Inside a hand-tightened lathe chuck, one disc turns a pinion's rotation into equal movement of three jaws. Depths are in mm back from the chuck's face.

- It runs on a 47.985 hub, in a 97 cavity, between a floor at 18 and a shoulder at 32 that reaches radius 34.5. Outside the shoulder there is room to 34.
- Three like pinions, at 60, 180 and 300°: radial axes at 40, teeth from radius 35 to 48.5, to turn 4.5 times for one turn of the disc. The one that the key turns pushes with 8.1 kN at radius 41.5.
- Jaws at 0, 120 and 240°: six teeth each, 3.8 thick, 8 apart, 17.5 to 21.5 deep. Jaw 1's first tooth travels from radius 4.4 to 28; jaws 2 and 3 stand 2.67 and 5.33 further out.
- Each jaw loads it with 8 kN, either way, on at least two teeth, and must not drive it back.
- Greased; balanced for 4,500 rpm; 3,000 a year.

Jaw teeth slide on this disc under 4 kN each, so it needs a hard skin over a tough core: 16MnCr5, case hardened. A forged ring is turned, and the spiral and gear teeth are milled before hardening. Faces, spiral and bore are finished afterwards.

The front carries one spiral rib, 4 mm wide at 8 mm pitch, which leaves the jaw teeth 0.2 mm of play. Its lead angle is at most 3.0°, under the 5.7° of a friction of 0.1, so the jaws can't turn it. The rib runs 1,040°. The last 80° at each end thins to lead teeth in, and the 2.4 turns left keep two teeth bearing.

The back has 45 bevel teeth for a 10-tooth pinion. Inside them a moat gives the cutter its run-out. A pocket in the moat, 160° long, balances the spiral and leaves a 4 mm web.

CAD program (CadQuery, mm):

```python
"""Scroll."""

import cadquery as cq
from math import asin, atan, cos, pi, radians, sin, tan

SEAM = 40
BREAK = 0.5
PINION_ANGLES = (60, 180, 300)
HUB_R = 24
CAVITY_FLOOR = 18
THRUST_FACE = 32
FLOAT = 0.05  # at each face
SCROLL_TOP, SCROLL_BACK = CAVITY_FLOOR + FLOAT, THRUST_FACE - FLOAT
BOSS_R, MOAT_FLOOR = 31, 29.5  # the crown's cutters run out between boss and teeth
TRIM_W, TRIM_FLOOR, TRIM_FROM, TRIM_ARC = 3.8, 26, 37, 160  # a pocket in the moat balances the spiral's heavy side
SCROLL_R, PITCH, SPIRAL_W, SPIRAL_FLOOR = 48, 8, 4, 22  # the spiral rises at about 2 deg and locks itself
SPIRAL_FROM, SPIRAL_TO, SPIRAL_ARC = 280, 1320, 40  # the rib's blunt ends, in degrees on from jaw 1, and each of its arcs
EASE, EASE_ARC = 0.3, 2 * SPIRAL_ARC  # the rib's thin ends fall back, to lead the teeth in and bear no grip
LEAD = PITCH / (2 * pi)  # rise in a radian; the spiral's centre of curvature lies this far beside a jaw's middle
PINION_TEETH, CROWN_TEETH = 10, 45
RATIO, MODULE = PINION_TEETH / CROWN_TEETH, 2 * SCROLL_R / CROWN_TEETH
ROOT_R = 0.5
TOE = 35
CONE = atan(RATIO)
CONE_L = SCROLL_R / cos(CONE)
TOOTH_HEIGHTS = (-0.7, 1.65)  # modules from the pitch cone
CROWN_TIP, CROWN_VEE = (CONE + atan(h * MODULE / CONE_L) for h in TOOTH_HEIGHTS)
CROWN_CUTTER = 60  # degrees; a gear cutter would leave steeper flanks
PRESSURE = asin(sin(radians(CROWN_CUTTER / 2)) / cos(CROWN_VEE))
CROWN_TOE_Z, CROWN_HEEL_Z = (r * tan(CROWN_TIP) - SEAM for r in (TOE, SCROLL_R))
FIRST_TOOTH = 14.5


def polar(r, angle):
    return r * cos(radians(angle)), r * sin(radians(angle))


def spiral(angle, offset):
    """A point of the spiral, offset outward from the middle of its rib."""
    x, y = polar(FIRST_TOOTH + PITCH / 2 + PITCH * angle / 360 + offset, angle)
    dx, dy = polar(LEAD, angle + 90)
    return x + dx, y + dy


def rib_flank(angle, side):
    """A point on the rib's inner (-1) or outer (1) flank."""
    eased = EASE * max(0, 1 - min(angle - SPIRAL_FROM, SPIRAL_TO - angle) / EASE_ARC)
    return spiral(angle, side * (SPIRAL_W / 2 - eased))


# spiral rib
rib = cq.Workplane("XY", origin=(0, 0, -SPIRAL_FLOOR)).moveTo(*rib_flank(SPIRAL_FROM, -1))
for angle in range(SPIRAL_FROM, SPIRAL_TO, SPIRAL_ARC):
    rib = rib.threePointArc(rib_flank(angle + SPIRAL_ARC / 2, -1), rib_flank(angle + SPIRAL_ARC, -1))
rib = rib.lineTo(*rib_flank(SPIRAL_TO, 1))
for angle in range(SPIRAL_TO, SPIRAL_FROM, -SPIRAL_ARC):
    rib = rib.threePointArc(rib_flank(angle - SPIRAL_ARC / 2, 1), rib_flank(angle - SPIRAL_ARC, 1))
rib = rib.close().extrude(SPIRAL_FLOOR - SCROLL_TOP)
ring = (
    cq.Workplane("XY", origin=(0, 0, -SPIRAL_FLOOR))
    .circle(SCROLL_R)
    .circle(HUB_R + BREAK)
    .extrude(SPIRAL_FLOOR - SCROLL_TOP)
)
rib = rib.intersect(ring)

scroll = (
    cq.Workplane("XZ")
    .polyline([
        (HUB_R, -SPIRAL_FLOOR - BREAK), (HUB_R + BREAK, -SPIRAL_FLOOR), (SCROLL_R, -SPIRAL_FLOOR), (SCROLL_R, CROWN_HEEL_Z),
        (TOE, CROWN_TOE_Z), (TOE, -MOAT_FLOOR), (BOSS_R, -MOAT_FLOOR), (BOSS_R, -SCROLL_BACK),
        (HUB_R + BREAK, -SCROLL_BACK), (HUB_R, BREAK - SCROLL_BACK),
    ])
    .close()
    .revolve(360, (0, 0, 0), (0, 1, 0))
    .union(rib)
)
scroll = scroll.edges().filter(lambda e: abs(e.Center().z + MOAT_FLOOR) < FLOAT).fillet(BREAK)

# balance pocket
trim_r = (BOSS_R + TOE) / 2
trim_in, trim_out = trim_r - TRIM_W / 2, trim_r + TRIM_W / 2
trim_mid, trim_to = TRIM_FROM + TRIM_ARC / 2, TRIM_FROM + TRIM_ARC
pocket = (
    cq.Workplane("XY", origin=(0, 0, -SCROLL_BACK))
    .moveTo(*polar(trim_out, TRIM_FROM))
    .threePointArc(polar(trim_out, trim_mid), polar(trim_out, trim_to))
    .tangentArcPoint(polar(trim_in, trim_to), relative=False)
    .threePointArc(polar(trim_in, trim_mid), polar(trim_in, TRIM_FROM))
    .tangentArcPoint(polar(trim_out, TRIM_FROM), relative=False)
    .close()
    .extrude(SCROLL_BACK - TRIM_FLOOR)
)
scroll = scroll.cut(pocket)
scroll = scroll.edges().filter(lambda e: abs(e.Center().z + TRIM_FLOOR) < FLOAT).fillet(BREAK)

# one gap of the crown
depth = 3 * MODULE
half = depth * tan(PRESSURE)
vee = (
    cq.Sketch()
    .polygon([(0, 0), (half, depth), (-half, depth), (0, 0)])
    .vertices("<Y")
    .fillet(ROOT_R)
)
root_line = cq.Plane(origin=(0, 0, -SEAM), xDir=(0, -1, 0), normal=(cos(CROWN_VEE), 0, sin(CROWN_VEE)))
gap = cq.Workplane(root_line).workplane(offset=TOE - 1).placeSketch(vee).extrude(CONE_L)
gaps = (
    cq.Workplane("XY")
    .polarArray(0, PINION_ANGLES[0], 360, CROWN_TEETH)
    .eachpoint(lambda loc: gap.val().moved(loc))
)

result = scroll.cut(gaps)
```
